The upper rear wall of a cleaning robot's cabinet also carries its controls. The datum is the middle of the wall, on the step below it; left and right are as seen from inside the cabinet. Two 40 mm posts with 8.2 mm slots stand with their inner faces 200 mm to each side; they and a bar between them end 284 mm up.

It holds an emergency stop button (22 mm thread, 40 mm head), two 19 mm push buttons and a 16 mm charge socket. Inside go a 60 mm fan (57 mm bore, screws 50 mm apart) and a safety relay, 99 × 114 mm, with screws 126 mm apart. A rain hood, 72 mm wide with screws 86 mm apart, covers the fan's inlet outside. A tank cage stands 4 mm behind the wall, from 58 mm left to 196 mm right. People may slap the stop with 250 N. It faces rain and spray; 10 are needed a year.

A slapped stop button rules out a brittle plastic wall, so this is 3 mm aluminium 5052, laser-cut and powder-coated. It measures 480 × 282 mm and starts 2 mm above the step, which leaves room for a foam strip.

The cage blocks everything from 58 mm left to 196 mm right, so all that is touched or breathes goes to the left. The controls stand in one column, 172 mm left. That is 28 mm from the post, which takes the push with little bending. The stop is on top, at 201 mm, where it is found first.

The fan's centre is 100 mm left and 176 mm up. Its hood then clears the cage by 6 mm and the stop's head by 16 mm. Seven upright slots, 4 mm wide at a pitch of 7 mm, are spread across the fan's bore. They stop even a fingertip: the blades turn 1.3 mm behind the 3 mm panel, so 4.3 mm from its outer face, and ISO 13857 asks for 2 mm behind slots this wide. Five slots of 6 mm would give 6% more open area, but need 10 mm. The hood's filter mat covers the slots only until it is pulled out to be washed, so they must be safe without it.

The relay needs no access, so it hangs inside, behind the tank. Four M5 screws go into the posts' slots.

The part in build123d (millimetres):

```python
"""Back panel. Of metal, for the stop button.

Seen from inside the cabinet, x runs right from the wall's middle and y runs up from the ground, so the step is at y = 544. z = 0 is the outer face.
"""

import math
from build123d import *

CLEAR = {2.5: 2.9, 3: 3.4, 4: 4.5, 5: 5.5, 6: 6.6, 8: 9, 12: 13}  # clearance holes


def mirrored(x, y):
    return [(-x, -y), (x, -y), (x, y), (-x, y)]


FOAM_GAP = 2
PROFILE = 40
FRAME_X = 220
BAY = 200
FRAME_Z = 341
PANEL_T = 3
STEP_T = 3
STEP_Z, MID_TOP = FRAME_Z + BAY + STEP_T, 828
PANEL_X = FRAME_X + PROFILE / 2
EAR = 6
SWITCH_AT, SOCKET_AT, RESET_AT, STOP_AT = ((-172, z) for z in (590, 640, 690, 745))  # on the back panel
FAN_AT, RELAY_AT, RELAY = (-100, 720), (70, 660), (99, 114, 23)  # inside the back panel
SWITCH_D = 19
SOCKET_D = 16
FAN_BORE = 57
FAN_SCREWS = mirrored(25, 25)
INLETS = [(FAN_AT[0] + x, FAN_AT[1], 2 * math.sqrt((FAN_BORE / 2) ** 2 - x**2), 4) for x in range(-21, 22, 7)]  # slots: x, y, long, wide; they keep fingertips off the blades
FILTER = (68, 68, 10)  # the fan draws through it and blows in, so that air leaves by every gap
HOOD_EARS = [(0, side * (FILTER[1] / 2 + 9)) for side in (-1, 1)]
BACK_SCREWS = [(side * FRAME_X, z) for side in (-1, 1) for z in (STEP_Z + 50, MID_TOP - 80)]
FAN_HOLES = [(FAN_AT[0] + x, FAN_AT[1] + y) for x, y in FAN_SCREWS]
HOOD_HOLES = [(FAN_AT[0] + x, FAN_AT[1] + y) for x, y in HOOD_EARS]
RELAY_EARS = [(0, side * (RELAY[1] / 2 + EAR)) for side in (-1, 1)]
RELAY_HOLES = [(RELAY_AT[0] + x, RELAY_AT[1] + y) for x, y in RELAY_EARS]


def plate(outline, thick, *drilled, slots=()):
    """A flat piece from its corners, and holes given as (spots, diameter)."""
    with BuildPart() as piece:
        with BuildSketch():
            Polygon(*outline, align=None)
            for spots, d in drilled:
                with Locations(spots):
                    Circle(d / 2, mode=Mode.SUBTRACT)
            for x, y, long, wide in slots:
                with Locations((x, y)):
                    SlotOverall(long, wide, rotation=90, mode=Mode.SUBTRACT)
        extrude(amount=thick)
    return piece.part


def between(x, y0, y1):
    return [(-x, y0), (x, y0), (x, y1), (-x, y1)]


result = plate(between(PANEL_X, STEP_Z + FOAM_GAP, MID_TOP), PANEL_T, (BACK_SCREWS, CLEAR[5]), (FAN_HOLES + HOOD_HOLES + RELAY_HOLES, CLEAR[4]), ([SWITCH_AT, RESET_AT], SWITCH_D + 0.2),
             ([SOCKET_AT], SOCKET_D + 0.2), ([STOP_AT], 22.3), slots=INLETS)
```
